- Job: seal and centre the tube on an air cylinder's end cap, and be the piston's final bumper.
- Datum: the cap's face on which the tube seats.
- Cap: a conical spigot, 47.4 mm at the datum and 45 mm at its flat top, 7 mm up. A groove round it, 48 to 52 mm in diameter, is 1.5 mm deep.
- Tube: 50 mm bore, opening to 51.4 mm over its last 2.5 mm.
- Piston: 49.5 mm across, pressing with up to 1,963 N. It should stop 9 to 9.5 mm above the datum.
- In the spigot's top, a 36 mm seal ring must be kept in; a 28 mm sleeve and the ring's lip, 30 mm across, pass through the middle.
- Air must reach a channel in the spigot's top at any fitted angle: 2 mm wide, a 70 degree arc on a 40.5 mm circle.
- Proof 1.5 MPa; -20 to 70 °C.
- 40,000 a year, two per cylinder.

All these jobs meet at the spigot, so one polyurethane cup covers it. TPU takes the repeated blows and still seals.

The floor is 2.3 mm thick and stops the piston 9.3 mm above the datum. About 425 mm² of it is backed by the spigot, so full thrust gives 1,963 / 425 = 4.6 MPa. Its 32 mm hole passes the sleeve and lip but holds the 36 mm ring.

Six 2 mm vents lie on the 40.5 mm circle. Their 60 degree spacing is less than the channel's 70 degrees, so one always meets it. Grooves 0.7 mm deep lead air across the floor.

Only a band of the skirt, 50.8 mm across, is squeezed in the tube, by about 22%. Beyond it the skirt drops to 49.4 mm. Its foot ends 0.6 mm above the cap and its rim 0.7 mm above the groove's floor. The squeezed material has room there and does not lift the floor off the spigot.

The part in build123d (millimetres):

```python
"""Cushion gasket. z = 0 is the cap's inner face. The floor is the bumper, a band on the skirt centres and seals the tube, the rim lies under its end."""

from build123d import *

BORE = 50
LEAD_IN = 0.5  # radius of the rounded corners, and how much wider the air grooves are than the vents
EDGE = 0.3  # taper of the rim, the upper skirt and the hole, in diameter
SPIGOT_H, SPIGOT_TIP_D, SPIGOT_ROOT_D = 7, 45, 47.4  # turned with the bores, within 0.03 of run-out; it centres the tube through the gasket's skirt
RIM_GROOVE_ID = 48
RIM_GROOVE_LEAN = 0.15
BLEED_CIRCLE_D = 40.5
LIP_SQUEEZE, HEEL_SQUEEZE = 0.4, 0.1  # a side
BUMPER_T, GASKET_ID, GASKET_SKIRT_D, GASKET_RIM_D, RIM_SQUEEZE = 2.3, 32, 51, 51.9, 0.3
SKIRT_RELIEF_D, SKIRT_LEAD_L = 49.4, 1.5  # beyond its sealing band the skirt stands clear of the tube, so that the squeezed band has room
SKIRT_FOOT_GAP, GASKET_RIM_H = 0.6, 0.8  # skirt and rim end short of the cap, so that the floor stays seated on the spigot
VENTS, VENT_W, VENT_H = 6, 2, 0.7  # holes and air grooves in the gasket
TUBE_LEAD_L = 2.5


def section(*corners):
    """Half section about Z through corners (diameter, z), or (diameter, z, radius) where one is rounded."""
    with BuildSketch(Plane.XZ) as sketch:
        Polygon(*[(c[0] / 2, c[1]) for c in corners], align=None)
        for d, z, r in (c for c in corners if len(c) == 3):
            fillet(sketch.vertices().sort_by_distance((d / 2, z, 0))[0], r)
    return sketch.sketch


with BuildPart() as gasket:
    top = SPIGOT_H + BUMPER_T
    foot_d = SPIGOT_ROOT_D - (SPIGOT_ROOT_D - SPIGOT_TIP_D) * SKIRT_FOOT_GAP / SPIGOT_H
    revolve(section((GASKET_ID, SPIGOT_H), (SPIGOT_TIP_D - 2 * HEEL_SQUEEZE, SPIGOT_H), (foot_d - 2 * HEEL_SQUEEZE, SKIRT_FOOT_GAP), (RIM_GROOVE_ID, SKIRT_FOOT_GAP),
                    (RIM_GROOVE_ID + 2 * RIM_GROOVE_LEAN, -GASKET_RIM_H, LEAD_IN), (GASKET_RIM_D - EDGE, -GASKET_RIM_H, LEAD_IN),
                    (GASKET_RIM_D, RIM_SQUEEZE), (GASKET_SKIRT_D, RIM_SQUEEZE), (BORE + 2 * LIP_SQUEEZE, TUBE_LEAD_L),
                    (SKIRT_RELIEF_D, TUBE_LEAD_L + SKIRT_LEAD_L), (SKIRT_RELIEF_D - EDGE, top, LEAD_IN), (GASKET_ID + EDGE, top)), Axis.Z)
    # The floor lies flat on the spigot. At any angle one of its vents meets the cap's bleed channel; grooves lead air over the piston's face
    with PolarLocations(BLEED_CIRCLE_D / 2, VENTS):
        Hole(VENT_W / 2)
    with BuildSketch(Plane.XY.offset(top)):
        with PolarLocations(BLEED_CIRCLE_D / 2, VENTS):
            Rectangle(BORE - GASKET_ID, VENT_W + LEAD_IN)
    extrude(amount=-VENT_H, mode=Mode.SUBTRACT)

result = gasket.part
```
